Design the fixed frame of a linear motor stage; 500 a year, indoors. Datum: mid-length, mid-width, machine face (mm).

- Machine: M8 x=0/±140/±280, 10 mm dowels x=±250; y=±97.
- End plates, x=±300, z=8.5: M6 y=0/±86, 5 mm dowels y=±62; rear M3 y=74. The M6 screws also earth the plates to the base.
- Rails 15x580: y=±78, z=41, M4 at 60 pitch, ten each.
- Magnet plates 275x94: centres (±137.5,−19), z=17; from each centre M5 (±35/±105,±41), dowels (±70,41).
- Stop mounts 50x19, inner ends x=−244/188, z=15.5: M6 x=−286/−265/209/230, y=52.5.
- Flat cable 15 wide: y=37.5, z=10. Clamps 18 wide, z=12.25: M3 x=18/26/264/272, y=50.5.
- Floor z=18: switches M3 x=−202/−156/160, y=56.2/63.8; clips M4 x=−105/−10/100, y=55.
- Earth M4 (292,−14).
- Scale 10 wide: outer wall y=87, z=31.

Magnets pull 2.8 kN upward across a 0.8 gap, along the 183 mm of the coil's core. Each mount takes 4.5 kN outward at z=38.

Nearly everything here runs the full length, so the base is a 6063-T6 extrusion: ledges 17 high for the machine screws, risers for the rails and an 18 mm floor between them.

The 0.8 mm gap depends on the height from rail seats to track bed. Both are milled in one set-up, with the bed 1 mm into the floor. The near rail lies against a shoulder 2.5 mm high. The far shoulder stands 0.3 mm clear, so that rail can be aligned.

The magnets lift the floor between the risers, 136 mm apart. Even at the trough's 10 mm thickness throughout, 183 mm of length would bow only about 0.14 mm.

The stop mounts sit in pockets 2.5 mm deep, whose ends take the blow. The trough cuts into them, which leaves about 15 mm of width: 4,500 / (15 x 2.5) = 120 MPa. The trough is 17 wide for the 15 mm cable. The earth seat is spot-faced after anodising. The six M6 threads in the ends are cut after it too, as anodised threads would not earth the end plates reliably.

The part in build123d (millimetres):

```python
"""Base."""

import math
from build123d import *

COARSE = {3: 0.5, 4: 0.7, 5: 0.8, 6: 1.0}  # ISO 261 pitches
CLEAR = {3: 3.4, 4: 4.5, 5: 5.5, 6: 6.6, 8: 9.0}  # ISO 273 medium clearance holes
COUNTERBORE = {3: 6.5, 4: 8.0, 5: 9.5, 6: 11.0, 8: 15.0}  # for ISO 4762 heads
RUNOUT = 3  # pitches drilled beyond a blind thread
LEAD = 0.3  # lead-in chamfer of holes
DOWEL_IN = 7
DOWEL_PRESS = 4.98
REAM_STOCK, REAM_RUNOUT = 0.2, 0.6  # a reamer's pilot hole is so much narrower and deeper
SEAT_PLAY, SEAT_R = 0.2, 3.2  # of the pockets that locate a piece, and their inside corners
EARTH_D, EARTH_SINK = 10, 0.3  # bare seats of the earth screws, spot-faced after anodising
BASE_L, WIDTH = 600, 220
LEDGE_Z, LEDGE_EDGE = 17, 1
WALL_Y, WALL_FILLET = 86.5, 2  # outer face of the rail risers
SEAT_Z = 41
RISER_Y, RISER_FILLET = 68, 1  # inner face of the risers
SHOULDER_Z, FLOAT = 43.5, 0.3  # rail shoulders; the far rail has room to be aligned
FLOOR_Z, BED_Z, BED_W = 18, 17, 96  # inner floor, and the track bed milled into it
PAD_Y, PAD_Z = 87, (25, 37)  # milled land for the scale
TROUGH_W, TROUGH_Z, TROUGH_R = 17, 10, 1  # guides the flat cable and gives its loop height; its floor is milled with the clamps' steps
MOUNT_Y, MOUNT_PITCH, MOUNT_SINK = 97, 140, 9  # M8 screws into the user's machine
LOCATE_X, LOCATE_D = 250, 10  # H7, for the user's dowels
RAIL_W = 15
RAIL_Y = 78
RAIL_PITCH = 60
RAIL_HOLES = 10
PLATE_T = 15
PLATE_SCREW_Y = 86
PLATE_SCREW_Z = 8.5
PLATE_DOWEL_Y = 62
COVER_L = BASE_L + 2 * PLATE_T
STOW_Y = 74
STOW_THREAD = 11
STROKE, OVERRUN, BUFFER_STROKE = 330, 2, 12  # the dog meets a buffer so far beyond the stroke
TRAVEL = STROKE / 2 + OVERRUN + BUFFER_STROKE  # from the middle to where a buffer is fully in
BUFFER_Y = 52.5
BUFFER_BODY = 80
BUTTON_L = 6
BUFFER_SET = 71
STAND_L = 50
STAND_W = 19
STAND_Z = (15.5, 47.5)
STAND_SCREW_XS = (21, 42)
DOG_L = 44
DIAL_X = TRAVEL + DOG_L / 2 + BUTTON_L + BUFFER_BODY  # from the dog at mid-stroke
DOG_X = DIAL_X - COVER_L / 2  # which brings the front dial flush with its plate
POLE = 12.5
MOTOR_Y = -19  # off centre, which leaves a cable channel along the far rail
POLES = 22
TRACK_L = POLES * POLE
TRACK_SCREW_Y = 41
TRACK_SCREW_PITCH = 70
SWITCH_Y = 60
SWITCH_SCREW_X = 7
SWITCH_SCREW_Y = 3.8
HOME_X, LIMIT_X = -135, (STROKE + OVERRUN) / 2
FLAG_L = 30
SWITCH_XS = [DOG_X + x for x in (-LIMIT_X - FLAG_L / 2, HOME_X, LIMIT_X + FLAG_L / 2)]
CLIP_XS = (100, -10, -105)
CLIP_Y = 64.5
P_CLIP_NYLON_HX = 9.5  # from the cable's axis to the screw
BAND_Y = 37.5
CLAMP_L = 18
CLAMP_Y = (-8, 20)
CLAMP_SCREW_X = 4
CLAMP_SCREW_Y = 13
CLAMP_GAP = 2.25
CLAMP_X = 22  # the loop's two clamps stand one over the other at mid-stroke
FIXED_CLAMP_XS, FIXED_CLAMP_Z = (CLAMP_X, 268), TROUGH_Z + CLAMP_GAP
RISE_X = 292  # where the leads rise to the sockets, beyond the carriage's reach
BASE_EARTH = (RISE_X, -14)
SIDES = (-1, 1)
RAIL_SPOTS = [((k - (RAIL_HOLES - 1) / 2) * RAIL_PITCH, s * RAIL_Y) for s in SIDES for k in range(RAIL_HOLES)]
MOUNT_SPOTS = [(k * MOUNT_PITCH, s * MOUNT_Y) for s in SIDES for k in range(-2, 3)]
LOCATE_SPOTS = [(e * LOCATE_X, s * MOUNT_Y) for s in SIDES for e in SIDES]
TRACK_XS = [e * TRACK_L / 2 for e in SIDES]
TRACK_SPOTS = [((k - 1.5) * TRACK_SCREW_PITCH, s * TRACK_SCREW_Y) for s in SIDES for k in range(4)]
TRACK_DOWELS = [(e * TRACK_SCREW_PITCH, TRACK_SCREW_Y) for e in SIDES]
BED_SPOTS = [(at + x, MOTOR_Y + y) for at in TRACK_XS for x, y in TRACK_SPOTS]
BED_DOWELS = [(at + x, MOTOR_Y + y) for at in TRACK_XS for x, y in TRACK_DOWELS]
SWITCH_SPOTS = [(x + SWITCH_SCREW_X, SWITCH_Y + s * SWITCH_SCREW_Y) for x in SWITCH_XS for s in SIDES]
CLAMP_SPOTS = [(e * CLAMP_SCREW_X, CLAMP_SCREW_Y) for e in SIDES]
FIXED_CLAMP_SPOTS = [(at + x, BAND_Y + y) for at in FIXED_CLAMP_XS for x, y in CLAMP_SPOTS]
PLATE_SPOTS = [(k * PLATE_SCREW_Y, PLATE_SCREW_Z) for k in (-1, 0, 1)]
PLATE_DOWELS = [(s * PLATE_DOWEL_Y, PLATE_SCREW_Z) for s in SIDES]
STOW_SPOT = (STOW_Y, PLATE_SCREW_Z)
STAND_XS = [DOG_X + e * (DIAL_X - BUFFER_SET) for e in SIDES]
STAND_SPOTS = [(at + e * x, BUFFER_Y) for e, at in zip(SIDES, STAND_XS) for x in STAND_SCREW_XS]
CLIP_SPOTS = [(x, CLIP_Y - P_CLIP_NYLON_HX) for x in CLIP_XS]
STAND_POCKETS = [((x + e * STAND_L / 2, BUFFER_Y), (STAND_L + SEAT_PLAY, STAND_W + 2 * SEAT_R)) for e, x in zip(SIDES, STAND_XS)]
CLAMP_POCKETS = [((x, BAND_Y + CLAMP_SCREW_Y), (CLAMP_L + SEAT_PLAY, 2 * (CLAMP_Y[1] - CLAMP_SCREW_Y + 1))) for x in FIXED_CLAMP_XS]
RAIL_THREAD, BED_THREAD, END_THREAD, SMALL_THREAD, SIDE_THREAD, FOOT_THREAD, SWITCH_THREAD = 10, 10.5, 13, 8, 8.5, 10, 6
DOWN = (Align.CENTER, Align.CENTER, Align.MAX)


def on(face, level, spots):
    """A place for each spot on the face that looks along face ("+X" to "-Z") and lies at level."""
    k = "XYZ".index(face[1])
    out = [0, 0, 0]
    out[k] = int(face[0] + "1")
    return [Location(Plane(origin=(*p[:k], level, *p[k:]), z_dir=out, x_dir=(0, 1, 0) if k == 0 else (1, 0, 0))) for p in spots]


def bored(places, *steps, lead=LEAD):
    """A stepped hole at each place: (diameter, depth) from the widest on, with a lead-in."""
    with Locations(*places):
        for d, depth in steps:
            Cylinder(d / 2, depth, align=DOWN, mode=Mode.SUBTRACT)
        if lead:
            Cone(steps[0][0] / 2, steps[0][0] / 2 + lead, lead, align=DOWN, mode=Mode.SUBTRACT)


def tapped(places, d, depth):
    """A blind metric thread at each place, with its core hole."""
    bored(places, (d, depth), (d - COARSE[d], depth + RUNOUT * COARSE[d]))


def reamed(places, d):
    """A blind dowel hole at each place, with its pilot hole."""
    bored(places, (d, DOWEL_IN), (round(d, 1) - REAM_STOCK, DOWEL_IN + REAM_RUNOUT))


def pocketed(face, level, pockets, radius, depth):
    """A pocket with round corners for each (middle, size) on that face."""
    for middle, size in pockets:
        with BuildSketch(mode=Mode.PRIVATE) as pocket:
            RectangleRounded(*size, radius)
        extrude(on(face, level, [middle])[0] * pocket.sketch, amount=-depth, mode=Mode.SUBTRACT)


def slab(xs, ys, zs, mode=Mode.ADD):
    """A box between two values on each axis."""
    with Locations((sum(xs) / 2, sum(ys) / 2, sum(zs) / 2)):
        Box(abs(xs[1] - xs[0]), abs(ys[1] - ys[0]), abs(zs[1] - zs[0]), mode=mode)


def both(size, middle=0):
    return middle - size / 2, middle + size / 2


def outline(corners):
    """A face through the corners: (u, v), or (u, v, radius) where it is rounded."""
    with BuildSketch(mode=Mode.PRIVATE) as sketch:
        with BuildLine():
            Polyline([c[:2] for c in corners], close=True)
        make_face()
        for radius in {c[2] for c in corners if len(c) > 2}:
            spots = [c[:2] for c in corners if c[2:] == (radius,)]
            fillet([v for v in sketch.vertices() if any(math.dist((v.X, v.Y), p) < 1e-6 for p in spots)], radius)
    return sketch.sketch


def mirrored(corners):
    """The other half of an outline that is symmetric about u = 0."""
    return [(-c[0], *c[1:]) for c in reversed(corners)]


def base_section(stock=0):
    """The base across Y and Z; with stock, the extrusion that it is milled from."""
    def half(shoulder, pad):
        return [(WIDTH / 2, -stock), (WIDTH / 2, LEDGE_Z, LEDGE_EDGE), (WALL_Y, LEDGE_Z, WALL_FILLET), *pad,
                (WALL_Y, SEAT_Z + stock), (shoulder + stock, SEAT_Z + stock), (shoulder + stock, SHOULDER_Z),
                (RISER_Y, SHOULDER_Z, RISER_FILLET), (RISER_Y, FLOOR_Z, RISER_FILLET)]
    pad = [(WALL_Y, PAD_Z[0]), (PAD_Y + stock, PAD_Z[0]), (PAD_Y + stock, PAD_Z[1]), (WALL_Y, PAD_Z[1])]
    near, far = both(TROUGH_W, BAND_Y)
    trough = [(far, FLOOR_Z, TROUGH_R), (far, TROUGH_Z + stock, TROUGH_R), (near, TROUGH_Z + stock, TROUGH_R), (near, FLOOR_Z)]
    return half(RAIL_Y - RAIL_W / 2 - FLOAT, pad) + trough + mirrored(half(RAIL_Y - RAIL_W / 2, []))


with BuildPart() as base:
    with BuildSketch(Plane.YZ):
        add(outline(base_section()))
    extrude(amount=BASE_L / 2, both=True)
    slab(both(BASE_L), both(BED_W, MOTOR_Y), (BED_Z, FLOOR_Z), Mode.SUBTRACT)
    bored(on("+Z", LEDGE_Z, MOUNT_SPOTS), (COUNTERBORE[8], MOUNT_SINK), (CLEAR[8], LEDGE_Z))
    bored(on("+Z", LEDGE_Z, LOCATE_SPOTS), (LOCATE_D, LEDGE_Z))
    tapped(on("+Z", SEAT_Z, RAIL_SPOTS), 4, RAIL_THREAD)
    tapped(on("+Z", BED_Z, BED_SPOTS), 5, BED_THREAD)
    reamed(on("+Z", BED_Z, BED_DOWELS), DOWEL_PRESS)
    tapped(on("+Z", FLOOR_Z, SWITCH_SPOTS), 3, SWITCH_THREAD)
    tapped(on("+Z", FLOOR_Z, CLIP_SPOTS), 4, SIDE_THREAD)
    pocketed("+Z", FLOOR_Z, CLAMP_POCKETS, SEAT_R, FLOOR_Z - FIXED_CLAMP_Z)
    tapped(on("+Z", FIXED_CLAMP_Z, FIXED_CLAMP_SPOTS), 3, SMALL_THREAD)
    pocketed("+Z", FLOOR_Z, STAND_POCKETS, SEAT_R, FLOOR_Z - STAND_Z[0])
    tapped(on("+Z", STAND_Z[0], STAND_SPOTS), 6, FOOT_THREAD)
    bored(on("+Z", BED_Z, [BASE_EARTH]), (EARTH_D, EARTH_SINK), lead=0)
    tapped(on("+Z", BED_Z - EARTH_SINK, [BASE_EARTH]), 4, SIDE_THREAD)
    tapped(on("+X", BASE_L / 2, [STOW_SPOT]), 3, STOW_THREAD)
    for face, x in (("-X", -BASE_L / 2), ("+X", BASE_L / 2)):
        tapped(on(face, x, PLATE_SPOTS), 6, END_THREAD)
        reamed(on(face, x, PLATE_DOWELS), DOWEL_PRESS)

result = base.part
```
